This part forms the back, sides and side frames of an outdoor electrical cabinet, 700 mm wide, 700 high and 400 deep. Positions count from the middle of its lower front edge.

- Floor and top, 696.8 mm wide, fit inside. Their 35 mm front rails meet the side frames at 45°.
- The opening is 630 × 630 mm. The door's foam gasket is centred 319 mm from the opening's middle, with its face 11 mm ahead of the frame. An edge must sink 4 mm into it.
- Door hinges stand on the left frame, x = -340 to -323, at heights 103–135 and 568–600. A 25 mm square pillar with 3 mm walls stands behind them. A 30 N push at 690 mm can put 21 N·m on one hinge.
- Four wall lugs sit on the back at x = ±315, heights 80 and 620. With 75 kg hung, each upper one pulls 160 N.
- Outdoors, -25 to 45 °C, IP44, never repainted.
- 200 a year.

Every upright corner of the shell is a bend here, so rain finds no upright seam. One blank of 1.5 mm stainless 304, about 1.6 m long, is laser-cut and bent six times, from the lips inward. Painted steel would first rust at its cut edges, and nobody will repaint it.

The gasket's face is 11 mm ahead of the frame and must be pressed in by 4 mm, so the lip stands 15 mm forward. It also turns water on the frame away from the opening. The frames are 35 mm wide, with their ends cut at 45° to meet the rails of floor and top.

The hinges need more than this sheet. Over a hinge's height of 32 mm, the frame has a section modulus of 32 × 1.5² / 6 = 12 mm³, and 21 N·m on that strip alone would mean 1,750 MPa. Two slots of 10 × 28 mm, at x = -333 and heights 119 and 584, therefore let plug welds join the frame to the pillar. They are ground flush, and the hinges cover them.

CAD program (build123d, mm):

```python
"""Body wrap. Back, sides, side frames and their lips in one blank, mitred to the floor and top."""

from build123d import *

SKIN = 1.5
BODY_W = 700
BODY_H = 700
BODY_D = 400
FRAME = 35
LIP = 15
OPENING_X = BODY_W / 2 - FRAME
HINGE_Z, EYE_H, STOP_H = 230, 12, 20  # the eye's seat, above and below the door's middle
END_PLAY = 6
HINGE_SEATS = (BODY_H / 2 - HINGE_Z + END_PLAY / 2, BODY_H / 2 + HINGE_Z)
PLUG_WELD, PLUG_WELD_X = (28, 10), -333
SIDES = (-1, 1)


def folded(plane, t, *corners):
    """Section of a folded sheet that lies to the left of the line through the corners; inside bend radius t."""
    near = [Vector(c) for c in corners]
    ways = [(b - a).normalized() for a, b in zip(near, near[1:])]
    lefts = [Vector(-w.Y, w.X) for w in ways]
    far = [p + (a + b) * (t / (1 + a.dot(b))) for p, a, b in zip(near, lefts[:1] + lefts, lefts + lefts[-1:])]
    with BuildSketch(plane) as section:
        Polygon(*near, *far[::-1], align=None)
        for k in range(1, len(near) - 1):
            outer, inner = (near[k], far[k]) if ways[k - 1].cross(ways[k]).Z > 0 else (far[k], near[k])
            fillet(section.vertices().sort_by_distance(outer)[0], 2 * t)
            fillet(section.vertices().sort_by_distance(inner)[0], t)
    return section.sketch


x, lip, bend = BODY_W / 2, OPENING_X + SKIN, 2 * SKIN
with BuildPart() as wrap:
    extrude(folded(Plane.XY, SKIN, (lip, -LIP), (lip, 0), (x, 0), (x, BODY_D), (-x, BODY_D), (-x, 0), (-lip, 0), (-lip, -LIP)), BODY_H)
    with BuildSketch(Plane.XZ.offset(-bend)):
        half = [(x - bend, 0), (x - bend, bend), (OPENING_X + bend, FRAME - bend)]
        outline = half + [(-u, v) for u, v in half[::-1]]
        Polygon(*outline, align=None)
        Polygon(*[(-u, BODY_H - v) for u, v in outline], align=None)
    extrude(amount=LIP + bend, mode=Mode.SUBTRACT)
    with BuildSketch(Plane.XZ):  # plug welds to the pillar, ground flush under the hinge blocks
        with Locations(*[(PLUG_WELD_X, z + side * (STOP_H - EYE_H) / 2) for side, z in zip(SIDES, HINGE_SEATS)]):
            SlotOverall(*PLUG_WELD, rotation=90)
    extrude(amount=-SKIN, mode=Mode.SUBTRACT)

result = wrap.part
```
